This is the front half of a weld head's handle, which also stands clamped in a bench holder. Datum: the split plane (depth forwards), the centreline (y), and the shoulder where the head's side plates end (distance down).

- A 68 mm wide block reaches 19 mm below the shoulder. Above it, two plate lugs lie 15 mm forward of the split, with M4 threads behind them at y = ±27.5, 8 mm up. They must be clamped, in a gap 68.4 mm wide and 16 mm high.
- A 32 mm gearmotor hangs on the centreline in the split plane, from 24 to 141 mm down, with hoses beside it.
- A keypad plate, 52 x 32 x 4.8 mm, sits in one edge 226 mm down, tilted 11°.
- An end plate, 46 x 35.8 x 4.8 mm, sits 270 mm down; a boss on it, 36.2 mm wide, comes out through the handle's end. The ends of both plates are bevelled 1.6 mm on both faces.
- The holder's slot is 90 mm wide; its gate presses the front with up to 1,000 N.
- 150 a year.

A die would not pay at 150 a year, so the shell is milled from 6061 and hollowed from the split face, which also lets every slot be cut from one side.

It is 86 mm wide and 21 mm deep. Side walls of 8.8 mm hold eight M3 threads for the other half, and carry the gate's load past the front wall, which is only 3 mm. That leaves 68.4 mm across for the motor and its hoses. Over the last 83 mm the shell tapers by 11° a side to 54 mm, so the keypad plate lies along its edge.

At the top a tongue, 68 mm wide and 6 mm thick, reaches over the plate lugs. Two countersunk M4 screws through it clamp lugs and handle to the block together. Keypad plate and end plate sit in 5 mm slots with round ends, as a cutter leaves them, and are trapped when the other half goes on; neither needs screws. The slots are 53 and 47 mm long, 1 mm more than the plates, whose bevelled corners so clear the round ends by 0.07 mm; with only 0.2 mm more they would foul them by 0.03 mm. The other half's slots must be just as long, which is asked of its designer.

The part in build123d (millimetres):

```python
"""Front shell.

The origin is on the axis of the tube in the weld head, 166 above the shoulder and 4 behind the split.
x runs backwards, so the blue side is the front; z runs up.
"""

from math import cos, radians, sin, tan
from build123d import *

BLUE, RED = -1, 1  # the two sides, as signs of x
PITCH = {2: 0.4, 2.5: 0.45, 3: 0.5, 4: 0.7, 5: 0.8, 6: 1, 8: 1.25}
CLEARANCE = {2.5: 2.9, 3: 3.4, 4: 4.5, 5: 5.5, 6: 6.6, 8: 9}
CORNER = 3.5  # inside radius of milled outlines


def mirrored(points):
    return [(side * y, *rest) for y, *rest in points for side in (1, -1)]


def symmetric(corners):
    """A whole outline from the corners of its +y half."""
    return [*corners, *[(-y, *rest) for y, *rest in reversed(corners)]]


BODY_HALF, PLATE_T = 14, 11
FACE_X = BODY_HALF + PLATE_T
FOOT_Z = -166
DRIVE_X = -4
BLOCK_HALF = 34
BLOCK_TOP_Z = -150
BLOCK_END_Z = -185
LUG_X = -19
BLOCK_SCREWS = mirrored([(27.5, -158)])
HANDLE_X0, HANDLE_X1, HANDLE_HALF, HANDLE_END_Z = -FACE_X, 16, 43, -445
TAPER_Z, TAPER, HANDLE_WALL, HANDLE_BEVEL = -362, 11, 8.8, {BLUE: 1, RED: 1.5}
END_HALF = HANDLE_HALF - (TAPER_Z - HANDLE_END_Z) * tan(radians(TAPER))
ROOM_X0, ROOM_X1 = -22, BODY_HALF
HANDLE_SCREWS = mirrored([(38.4, -178), (38.4, -265), (38.4, -350), (25.4, -430)])
INSET_T = 4.8
INSET_PLAY = 1  # in length, so that the plates' bevelled corners clear the slots' round ends
KEYPAD_L = 52
KEYPAD_W = 32
KEYPAD_DEPTH = 1.5
KEYPAD_AT = (-HANDLE_HALF + 31 * sin(radians(TAPER)), TAPER_Z - 31 * cos(radians(TAPER)))
END_PLATE_L, END_PLATE_Z, END_OPENING = 46, HANDLE_END_Z + 4, END_HALF - HANDLE_WALL + 0.2
DOWN = (Align.CENTER, Align.CENTER, Align.MAX)
CUT = Mode.SUBTRACT


def rounded_path(corners, closed=True):
    """Lines through (u, v) or (u, v, radius) corners."""
    stops, count = [], len(corners)
    for k, (u, v, *radius) in enumerate(corners):
        here = Vector(u, v)
        if not radius:
            stops.append([here])
            continue
        back, ahead = [(Vector(*corners[(k + step) % count][:2]) - here).normalized() for step in (-1, 1)]
        half = radians(back.get_angle(ahead)) / 2
        leg, rise = radius[0] / tan(half), radius[0] / sin(half) - radius[0]
        stops.append([here + back * leg, here + (back + ahead).normalized() * rise, here + ahead * leg])
    edges = []
    for k, stop in enumerate(stops):
        if len(stop) == 3:
            edges.append(Edge.make_three_point_arc(*stop))
        following = stops[(k + 1) % count][0]
        if (closed or k < count - 1) and (following - stop[-1]).length > 1e-4:
            edges.append(Edge.make_line(stop[-1], following))
    return Wire(edges)


def outline(*corners, mode=Mode.ADD):
    """A polygon whose corners may carry a radius."""
    face = Face(rounded_path(corners))
    add(face if face.normal_at().Z > 0 else -face, mode=mode)


def patch(u0, u1, v0, v1, radius=0, mode=Mode.ADD):
    """A rectangle between limits."""
    rounding = [radius] if radius else []
    outline(*[(u, v, *rounding) for u, v in ((u0, v0), (u1, v0), (u1, v1), (u0, v1))], mode=mode)


def across(x):
    return Plane.YZ.offset(x)


def spot(at, way):
    return Plane(at, z_dir=way).location


def spots(x, points, side):
    """Places on a face at x that looks toward the blue or the red side."""
    return [spot((x, y, z), (side, 0, 0)) for y, z in points]


def hole(d, depth):
    Cylinder(d / 2, depth, align=DOWN, mode=CUT)


def tapped(size, depth):
    """A blind thread, drilled three pitches deeper."""
    hole(size, depth)
    hole(size - PITCH[size], depth + 3 * PITCH[size])


def countersunk(size, depth, sunk=0):
    """For an ISO 10642 head."""
    head, bore = 1.12 * size + sunk, CLEARANCE[size] / 2
    hole(2 * bore, depth)
    Cone(bore, head, head - bore, align=DOWN, mode=CUT)


def counterbored(size, depth, head_depth):
    hole(CLEARANCE[size], depth)
    hole(1.5 * size + 1.5, head_depth)


side = BLUE

outside, floor = (HANDLE_X0, ROOM_X0) if side == BLUE else (HANDLE_X1, ROOM_X1)
room_half, slot_t = HANDLE_HALF - HANDLE_WALL, INSET_T + 0.2
edge = [(HANDLE_HALF, FOOT_Z, 2), (HANDLE_HALF, TAPER_Z, 30), (END_HALF, HANDLE_END_Z, 3)]
tongue = [(BLOCK_HALF, BLOCK_TOP_Z, CORNER + 0.2), (BLOCK_HALF, FOOT_Z, CORNER)] if side == BLUE else []
with BuildPart() as shell:
    with BuildSketch(across(outside)):
        outline(*symmetric(tongue + edge))
    extrude(amount=DRIVE_X - outside)
    chamfer(shell.faces().sort_by(Axis.X)[0 if side == BLUE else -1].edges(), HANDLE_BEVEL[side])
    with BuildSketch(across(DRIVE_X)):  # seat of the butt block
        patch(-room_half, room_half, BLOCK_END_Z - 8, 0)
        patch(-HANDLE_HALF, HANDLE_HALF, FOOT_Z, 0)
    extrude(amount=(LUG_X if side == BLUE else floor) - DRIVE_X, mode=CUT)
    with BuildSketch(across(DRIVE_X)):  # room for motor, hoses and the keypad's circuit board
        outline(*symmetric([(room_half, BLOCK_END_Z + 4, CORNER), (room_half, TAPER_Z, 30), (END_HALF - HANDLE_WALL, HANDLE_END_Z + 3, CORNER)]))
        with Locations((0, END_PLATE_Z + INSET_T / 2)):
            SlotOverall(END_PLATE_L + INSET_PLAY, slot_t)
        patch(-END_OPENING, END_OPENING, HANDLE_END_Z - 1, END_PLATE_Z + INSET_T)
    extrude(amount=floor - DRIVE_X, mode=CUT)
    with BuildSketch(across(DRIVE_X)):  # window and slots of the keypad
        with Locations(Pos(*KEYPAD_AT) * Rot(0, 0, TAPER)):
            Rectangle(2 * HANDLE_WALL + 8, KEYPAD_L - 8)
            with Locations((KEYPAD_DEPTH + INSET_T / 2, 0)):
                SlotOverall(KEYPAD_L + INSET_PLAY, slot_t, rotation=90)
    extrude(amount=side * (KEYPAD_W / 2 + 0.1), mode=CUT)
    if side == BLUE:
        with Locations(*spots(outside, BLOCK_SCREWS, BLUE)):
            countersunk(4, LUG_X - outside)
        with Locations(*spots(DRIVE_X, HANDLE_SCREWS, RED)):
            tapped(3, 9)
    else:
        with Locations(*spots(outside, HANDLE_SCREWS, RED)):
            counterbored(3, outside - DRIVE_X, 7)

result = shell.part
```
